At the rear of a robot's cabin two curved side panels stop short of each other. Needed: a removable white cover for the gap, behind which the rear edges of the shelves and the backs of the bay liners are reached.

Positions in mm, x from the centreline, z from the floor, y rearward from the drive axle:
- The side panels end at x ±112, outer faces at y 229.
- Four threaded M3 pillars end at y 234.1, at x ±90, z 582.5 and 849.
- A tray's rim lies below, at z 361, from y 228.8 to 231.3, and a light bar above, at z 857, out to y 239.
- The top of the robot overhangs to y 240; stay inside that.

Water running down the outside should pass over the joint and not into it. The cover sees hands, trolleys and disinfectant, but carries no load. It should cost little in tooling at 1,000 a year, and come off with one small key.

The cover has to lap panels at y 229 and rest on pillars at y 234.1, so a flat sheet won't do; it must be a shallow pan. At this size and volume I vacuum form it from ABS sheet on a simple tool, then trim and drill it.

The pan is 7.4 mm deep with a 2.5 mm wall, so its inside face lands on the pillars while its rim stands 0.2 mm off the panels. It is about 251 mm wide and laps each panel by some 14 mm, which sheds water past the joint. The sides slope at 45 degrees, which frees the part from the tool, keeps the wall from thinning and stiffens the edge.

It runs from just above the tray's rim to z 856.5. The top edge is trimmed open under the light bar. Four 4 mm holes give the M3 screws 0.5 mm of play for the sheet's shrinkage. Below the lower pair some 220 mm hangs free, and only the pan's sides stiffen it.

The foot has a drip edge, because its slope alone would lead the water back to y 229.2, 0.9 mm above the tray's rim and only 0.4 mm outside the rim's inner face, so some would run into the tray. The edge is a 3 mm square ABS strip, 260 mm long, glued along the foot's slope with its upper edge at y 234.4. The foot is straight for only 204 mm, so the strip's ends are bent warm and follow the slope up round both corners. Water off the cover's face then falls some 3 mm outside the rim. A little from the sides' slopes, close to the panels, still runs down behind the strip. A 2 mm strip would leave 2.8 mm between its lowest corner and the slope behind, which a hanging drop could bridge; 3 mm leaves 4.2 mm, and the strip still stays within the cover's depth.

CAD program (build123d, mm):

```python
"""Far cover. Here y is the height above the floor, z points rearward from 0 at the brief's y 229.2, and x runs against the brief's x."""

import math
from build123d import *

THIN = 1.9
PANEL = 3  # heat-bent sheet
SEAM = 0.5
FAR = (0, 1, 0)
LEFT = (-1, 0, 0)
TIER = 267
SPLIT_Z = 583
DOOR_MID = (SPLIT_Z - TIER / 2, SPLIT_Z + TIER / 2)
BLUE_END = 229
BLUE_TOP = 856.5
SKIRT_LOW = 361
FAR_COVER_HALF, FAR_COVER_WALL, FAR_COVER_X, FAR_COVER_HOLE = 126, 2.5, 90, 4
DRIP, DRIP_Z, DRIP_TURN = 3, 5.2, 77  # square strip under the foot: its side, its upper edge, and the degrees it follows each corner
BAY_DEEP = 425
BAY_H = 249
FRAME_Y = -204  # the decks' front edge, and the inside of the doors
LINER_END = FRAME_Y + BAY_DEEP + PANEL
FLOORS = [z - BAY_H / 2 for z in DOOR_MID]
ROOF_Z = FLOORS[1] + BAY_H


def level(z):
    return Plane.XY.offset(z)


def both(x, y):
    return [(x, y), (-x, y)]


def slab(x0=-600, x1=600, y0=-600, y1=600, z0=-600, z1=1200):
    return Solid.make_box(x1 - x0, y1 - y0, z1 - z0, Plane((x0, y0, z0)))


def circles(plane, *groups):
    """A sketch of holes; each group is a diameter and its centres."""
    with BuildSketch(plane) as sketch:
        for d, centres in groups:
            with Locations(*centres):
                Circle(d / 2)
    return sketch.sketch


def outline(plane, corners, radius=0, grow=0):
    """A polygon, grown all round; a corner may bring a radius of its own as a third number."""
    points = [Vector(*c[:2]) for c in corners]
    hand = math.copysign(1, sum(a.cross(b).Z for a, b in zip(points, points[1:] + points[:1])))
    moved, radii = [], []
    for k, p in enumerate(points):
        a, b = (p - points[k - 1]).normalized(), (points[(k + 1) % len(points)] - p).normalized()
        moved.append(p + Vector(a.Y + b.Y, -a.X - b.X) * (hand * grow / (1 + a.dot(b))))
        r = corners[k][2] if len(corners[k]) > 2 else radius
        radii.append(r and r + grow * math.copysign(1, hand * a.cross(b).Z))
    with BuildSketch(plane) as sketch:
        Polygon(*(moved if hand > 0 else moved[::-1]), align=None)
        for p, r in zip(moved, radii):
            if r > 0:
                fillet(sketch.vertices().sort_by_distance(p)[0], r)
    return sketch.sketch


def patch(plane, x0, x1, y0, y1, radius=0, grow=0):
    return outline(plane, [(x0, y0), (x1, y0), (x1, y1), (x0, y1)], radius, grow)


def plan(z, half, front, far, r_front, r_far=None):
    """A rounded outline seen from above."""
    r_far = r_far or r_front
    return outline(level(z), [(-half, front, r_front), (half, front, r_front), (half, far, r_far), (-half, far, r_far)])


def hull(rows, blends=(), ruled=True):
    """A solid through plans; blends round the edge that runs along a row: (row, radius)."""
    with BuildPart() as body:
        loft([plan(*row) for row in rows], ruled=ruled)
        for k, radius in blends:
            fillet([e for e in body.edges() if all(abs((e @ t).Z - rows[k][0]) < 1e-4 for t in (0, 0.5, 1))], radius)
    return body.part


FAR_COVER_IN = LINER_END - THIN + 12  # on its standoffs
FAR_COVER_ZS = (SPLIT_Z - 0.5, ROOF_Z + 8)
FAR_COVER_SCREWS = both(FAR_COVER_X, FAR_COVER_ZS[0]) + both(FAR_COVER_X, FAR_COVER_ZS[1])
FAR_COVER_AT = Plane((0, BLUE_END + 0.2, 0), LEFT, FAR).location
FAR_COVER_HIGH = FAR_COVER_IN + FAR_COVER_WALL - FAR_COVER_AT.position.Y


def far_cover_body(wall=0, past=0):
    """A shallow pan, z outward from the side panels; its top runs on past the trim line."""
    rows = [(z, z + wall * math.sqrt(2)) for z in (-past, FAR_COVER_HIGH - wall)]
    return hull([(z, FAR_COVER_HALF - d, SKIRT_LOW + SEAM + d, BLUE_TOP + 40 - d, 24 - d) for z, d in rows], [(1, 7 - wall)])


def drip_strip():
    """Glued along the foot's slope and up round both corners, so that water falls outside the tray's rim; drawn 0.6 into the wall, to be one solid with it."""
    x, foot, k, sunk = FAR_COVER_HALF - 24, SKIRT_LOW + SEAM, DRIP / math.sqrt(2), 0.4
    top = foot + DRIP_Z
    section = [(top + sunk, DRIP_Z - sunk), (top - k, DRIP_Z + k), (top - 2 * k, DRIP_Z), (top - k + sunk, DRIP_Z - k - sunk)]
    with BuildPart() as strip:
        extrude(outline(Plane.YZ, section), x, both=True)
        for s in (1, -1):
            revolve(outline(Plane.YZ.offset(s * x), section), Axis((s * x, foot + 24, 0), (0, 0, s)), DRIP_TURN)
    return strip.part


with BuildPart() as cover:
    add(far_cover_body())
    add(far_cover_body(FAR_COVER_WALL, 1), mode=Mode.SUBTRACT)
    extrude(patch(Plane.XY, -FAR_COVER_HALF, FAR_COVER_HALF, SKIRT_LOW + SEAM, BLUE_TOP + 40, 24, -0.4), 20, mode=Mode.INTERSECT)  # the trim line
    add(slab(y0=0, y1=BLUE_TOP), mode=Mode.INTERSECT)
    add(drip_strip())
    extrude(circles(Plane.XY, (FAR_COVER_HOLE, FAR_COVER_SCREWS)), 20, mode=Mode.SUBTRACT)

result = cover.part
```
